Dusty air passes from a floor robot's moving brush head into a fixed plate, and this part seals the gap.

- Both faces have an opening of 50 x 15 mm, corner radius 4, with a rebate round it 1.9 wide and 0.8 deep.
- At each face a clamp presses on the seal's edge; its flange stands 1.2 mm off the face.
- The faces are 9.2 mm apart at rest. The head hinges about a line 80 mm ahead of its face and 29.5 mm below the opening's centre, from 2.6 degrees down to 7.2 degrees up. At the top its opening has moved 9.8 mm up and 4.3 mm away.
- The head must float under its own weight of about 2.5 N.
- Suction inside: 5 kPa.
- Room outside the opening: 12 mm, midway between the faces.
- 30,000 a year.

The roots of the seal end up √(11.7² + 9.8²) = 15 mm apart at full rise, about 16 with the tilt. They start some 7 mm apart. Stretching a plain sleeve that far would hold the head up, so the length is stored in one deep fold. It reaches 10 mm outward and has about 18 mm of wall from root to root. It rolls instead of stretching.

The wall is 0.6 mm of soft silicone, 30 Shore A, to leave the head free. The crest is rounded to 1.2 mm outside, so it does not crease.

Each end carries a bead, 1.5 wide and 2.5 thick. Rebate and clamp leave 2.0 mm for it, a squeeze of 20%, which seals and grips. The rebate is wider than the bead, so the rubber has somewhere to go. Both ends are the same, and the part fits either way round.

It is moulded in liquid silicone, parted at the crest, and blown off its core with air.

The part in build123d (millimetres):

```python
"""Bellows."""

import math
from functools import cache
from build123d import *

WALL = 2
SIDES = (1, -1)  # left, right
ROLLER_Y = -15
THROAT = (50, 15)
THROAT_R = 4
THROAT_Y = 17
BIN_FRONT = 16
INLET_GASKET_T = 4
INLET_SQUEEZE = 1.2
INLET_PLATE_Y = BIN_FRONT - INLET_GASKET_T + INLET_SQUEEZE - WALL  # its front
BELLOWS_L, BELLOWS_WALL, FOLD, FOLD_R = INLET_PLATE_Y - ROLLER_Y - THROAT_Y, 0.6, 10, 1.2
BEAD_W, BEAD_T, BEAD_SQUEEZE, BEAD_SEAT = 1.5, 2.5, 0.5, (1.9, 0.8)  # the rebate that it lies in: width, depth
RING_GAP = BEAD_T - BEAD_SQUEEZE - BEAD_SEAT[1]  # between a ring's flange and the wall


def outline(*corners, grow=0):
    """The outline that runs anticlockwise round circles (x, y, r); a negative radius is a hollow corner."""
    rings = [(Vector(x, y), r + grow) for x, y, r in corners]
    pairs = list(zip(rings, rings[1:] + rings[:1]))
    normals = [math.atan2((b - a).Y, (b - a).X) - math.acos((ra - rb) / (b - a).length) for (a, ra), (b, rb) in pairs]
    edges = []
    for k, ((a, ra), (b, rb)) in enumerate(pairs):
        start, end = normals[k - 1], normals[k]
        turn = (end - start) % math.tau if ra > 0 else -((start - end) % math.tau)
        ways = [Vector(math.cos(t), math.sin(t)) for t in (start, start + turn / 2, end)]
        edges += [Edge.make_three_point_arc(*[a + way * ra for way in ways]), Edge.make_line(a + ways[2] * ra, b + ways[2] * rb)]
    return Face(Wire(edges))


def rect(x0, y0, x1, y1, r=0):
    x0, x1, y0, y1 = *sorted((x0, x1)), *sorted((y0, y1))
    if r:
        return outline((x0 + r, y0 + r, r), (x1 - r, y0 + r, r), (x1 - r, y1 - r, r), (x0 + r, y1 - r, r))
    return polygon((x0, y0), (x1, y0), (x1, y1), (x0, y1))


def panel(size, at=(0, 0), r=0, grow=0):
    w, h = size[0] / 2 + grow, size[1] / 2 + grow
    return rect(at[0] - w, at[1] - h, at[0] + w, at[1] + h, r)


def polygon(*points):
    return Face(Wire.make_polygon(points))


def throat(grow=0, z=0):
    return panel(THROAT, (0, z), THROAT_R + grow, grow)


@cache
def make_bellows():
    """Silicone of 30 Shore A: one deep fold, which rolls as the head floats, between two beads."""
    root, t = BELLOWS_L / 2 - RING_GAP, BELLOWS_WALL
    fold = [(BEAD_W, t - root, t), (FOLD - FOLD_R, 0, FOLD_R - t), (BEAD_W, root - t, t)]
    with BuildPart() as bellows:
        with BuildSketch(Plane.YZ.shift_origin((0, THROAT[1] / 2, 0))):
            add(outline(*fold, grow=t))
            add([outline(*fold), rect(0, -root, BEAD_W, root)], mode=Mode.SUBTRACT)
            add([rect(0, s * root, BEAD_W, s * (root + BEAD_T)) for s in SIDES])
        sweep(path=throat().outer_wire())
    return bellows.part


result = make_bellows()
```
